A prosthetic knee has an open gap under its thigh piece, where a damper rod works. This part closes the gap against fingers and trouser cloth and turns with the thigh piece. Distances are from the knee axis and the mid-plane, knee straight.

- Thigh piece: a hub of 13 mm radius about the axis, and ahead of it a flat facing down, 10 mm below the axis. The flat has M3 holes 16.5 mm ahead, 10.3 mm to each side. It ends 19 mm ahead, and from there the underside slopes down by 11°. Ears of 8.6 mm radius surround the rod's pin.
- A screw head, 12.7 mm wide at the flat, stands 2.9 mm out of it, centred 14 mm ahead.
- The rod is 10 mm wide and hangs from a pin 20 mm behind and 7 mm above the axis. It leans 6° forward at most and otherwise swings rearward.
- The shin's walls lie 15.5 mm to each side, and its nearest cross face 30 mm from the axis. The part passes them through 180°.
- Rain, sweat, a finger's push. 600 a year; two-part moulds only.

The part sweeps past the shin through half a turn, so it is a drum nearly concentric with the knee axis. Its radius is 25 mm, and its farthest point is 25.4 mm from the axis, which leaves 4.6 mm to the cross face. At 14.8 mm half width it clears each wall by 0.7 mm.

Moulded PA6 with a 2 mm wall is tough enough for knocks and doesn't mind sweat. At the front the drum steps up to a 2.2 mm flange, which lies on the flat and takes both M3 screws in 3.4 mm holes. A notch 13.2 mm wide clears the screw head.

The rod's slot is open to the rear. It is 11 mm wide at the top, so the rod has 0.5 mm on each side, and it widens downward. That taper and 1° on the drum's sides let a two-part mould open straight down, without a slide. The drum's two side edges are rounded by 2.8 mm, so cloth slips off them. The outer edges of the step and the slot are drawn sharp, and can catch cloth when the knee bends and turns them forward. They must be rounded too, by 0.5 mm, which still lets the mould open straight down.

CAD program (CadQuery, mm):

```python
"""Guard. x points to the rear, z up; the knee axis runs along y at x = 0, z = KNEE_Z. The head is the thigh piece."""

import math
import cadquery as cq

LENGTH = 210
KNEE_Z = 175
ROD_PIN_X, ROD_PIN_Z = 20, 182
PIVOT_X, PIVOT_Z = 6, 43
UPPER_X = -14  # centre of the screw head, ahead of the knee axis
FRONT_SLOPE = 12
FRONT = cq.Location(cq.Vector(PIVOT_X, 0, PIVOT_Z), cq.Vector(0, 1, 0), -FRONT_SLOPE)
PYRAMID_H = 10.5
UPPER_FLANGE_Z = LENGTH - PYRAMID_H
TIE_TIP = 3
UPPER_TIE_L = 30
TIE_HEAD_H = 4.4
UPPER_TIE_Z = UPPER_FLANGE_Z - TIE_TIP - UPPER_TIE_L
STOP_Q = 119.8
BUMPER_P = -10.9
BUMPER_H = 5
BUMPER_GIVE = 0.75
GIVE_ANGLE = math.degrees(BUMPER_GIVE / ((FRONT.inverse * cq.Location(cq.Vector(0, 0, KNEE_Z))).toTuple()[0][0] - BUMPER_P))
HEAD_TOP = 190.6
EAR_R = 8.6
HUB_R = 13
NECK_Z = 177
THROAT_R = 4.5  # between ear and hub
FORK_Y = 5.2
FORK_X = 10.8
TOOTH_P, TOOTH_Z, TOOTH_ROOT_R, NOTCH_X, CHIN_Z = -12.9, 167.7, 1.5, -29.5, 165  # a tooth at the head's front, and the height of the flat
GUARD_CENTRE, GUARD_R, GUARD_Y, GUARD_WALL, GUARD_EDGE = (0.5, 176), 25, 14.8, 2, 2.8
GUARD_TOP, GUARD_FLANGE_Z = 173.8, CHIN_Z - 2.2
GUARD_STEP_X, GUARD_FRONT_X, GUARD_SCREW_X, GUARD_SCREW_Y, GUARD_NOTCH_Y = -11, -21, -16.5, 10.3, 6.6


def front(p, q):
    """x and z of a place that is given along the shin's sloping front."""
    x, _, z = (FRONT * cq.Location(cq.Vector(p, 0, q))).toTuple()[0]
    return x, z


def side_view():
    """The plane for side views; 40 of extrusion from here spans the part's whole width."""
    return cq.Workplane("XZ", origin=(0, 20, 0))


def head():
    """The head from the side: ear, hub, chin with the flat, and a tooth at the front."""
    tooth = front(TOOTH_P, STOP_Q + BUMPER_H + (BUMPER_P - TOOTH_P) * math.tan(math.radians(GIVE_ANGLE)))
    tooth_x = tooth[0] - (TOOTH_Z - tooth[1]) * math.tan(math.radians(FRONT_SLOPE))
    chin_x = tooth[0] + (CHIN_Z - tooth[1]) / math.tan(math.radians(FRONT_SLOPE - GIVE_ANGLE))
    corners = [(UPPER_X, HEAD_TOP), (UPPER_X, NECK_Z), (NOTCH_X, NECK_Z), (NOTCH_X, TOOTH_Z), (tooth_x, TOOTH_Z), tooth,
               (chin_x, CHIN_Z), (0, CHIN_Z), (HUB_R - 2, KNEE_Z - 2), (ROD_PIN_X, ROD_PIN_Z - EAR_R), (ROD_PIN_X, HEAD_TOP)]
    return (
        side_view().polyline(corners).close().extrude(40)
        .union(side_view().moveTo(0, KNEE_Z).circle(HUB_R).extrude(40))
        .union(side_view().moveTo(ROD_PIN_X, ROD_PIN_Z).circle(EAR_R).extrude(40))
        .edges(cq.selectors.NearestToPointSelector((HUB_R, 0, KNEE_Z - 2))).fillet(THROAT_R)
        .edges(cq.selectors.NearestToPointSelector((NOTCH_X, 0, TOOTH_Z))).fillet(TOOTH_ROOT_R)
        .edges(cq.selectors.NearestToPointSelector((-8, 0, CHIN_Z))).fillet(4.2)
    )


def guard_body(inset=0.0):
    """The guard's outer form, or the room inside it: a drum about the knee axis, stepped at the front, with drafted sides."""
    half, draft = GUARD_Y - inset, math.tan(math.radians(1))
    low = half - 30 * draft
    sides = (
        cq.Workplane("YZ", origin=(-30, 0, 0))
        .polyline([(low, KNEE_Z - 30), (half, KNEE_Z), (-half, KNEE_Z), (-low, KNEE_Z - 30)]).close()
        .extrude(60)
    )
    step = [(-30, 140), (GUARD_STEP_X + inset + 0.6, 140), (GUARD_STEP_X + inset, GUARD_FLANGE_Z + 1.5 * inset), (-30, GUARD_FLANGE_Z + 1.5 * inset)]
    return (
        side_view().moveTo(*GUARD_CENTRE).circle(GUARD_R - inset).extrude(40)
        .intersect(sides)
        .edges("not %LINE").fillet(GUARD_EDGE - inset)
        .cut(side_view().polyline(step).close().extrude(40))
    )


def under_head():
    """Seen from the side, the room under the head that the guard fills."""
    corners = [(GUARD_FRONT_X, 140), (40, 140), (40, GUARD_TOP), (0, GUARD_TOP), (GUARD_FRONT_X, CHIN_Z + 1)]
    return side_view().polyline(corners).close().extrude(40).cut(head())


# The rod's slot, the notch for the screw head that stands out of the flat, and the screw holes.
slot = cq.Solid.makeLoft(
    [
        cq.Wire.makePolygon(
            [cq.Vector(FORK_X - d, -FORK_Y - 0.3 - d, z), cq.Vector(40, -FORK_Y - 0.3 - d, z),
             cq.Vector(40, FORK_Y + 0.3 + d, z), cq.Vector(FORK_X - d, FORK_Y + 0.3 + d, z)],
            close=True,
        )
        for z, d in ((145, 0.5), (KNEE_Z, 0))
    ],
    True,
)
notch = (
    cq.Workplane("XY", origin=(GUARD_FRONT_X - 1, -GUARD_NOTCH_Y, UPPER_TIE_Z - TIE_HEAD_H - 0.4))
    .box(16, 2 * GUARD_NOTCH_Y, 6, centered=False)
)
screw_holes = (
    cq.Workplane("XY", origin=(0, 0, CHIN_Z - 3))
    .pushPoints([(GUARD_SCREW_X, s * GUARD_SCREW_Y) for s in (1, -1)])
    .circle(3.4 / 2)
    .extrude(4)
)

result = (
    guard_body()
    .cut(guard_body(GUARD_WALL))
    .intersect(under_head())
    .cut(cq.Workplane(obj=slot))
    .cut(notch)
    .cut(screw_holes)
)
```
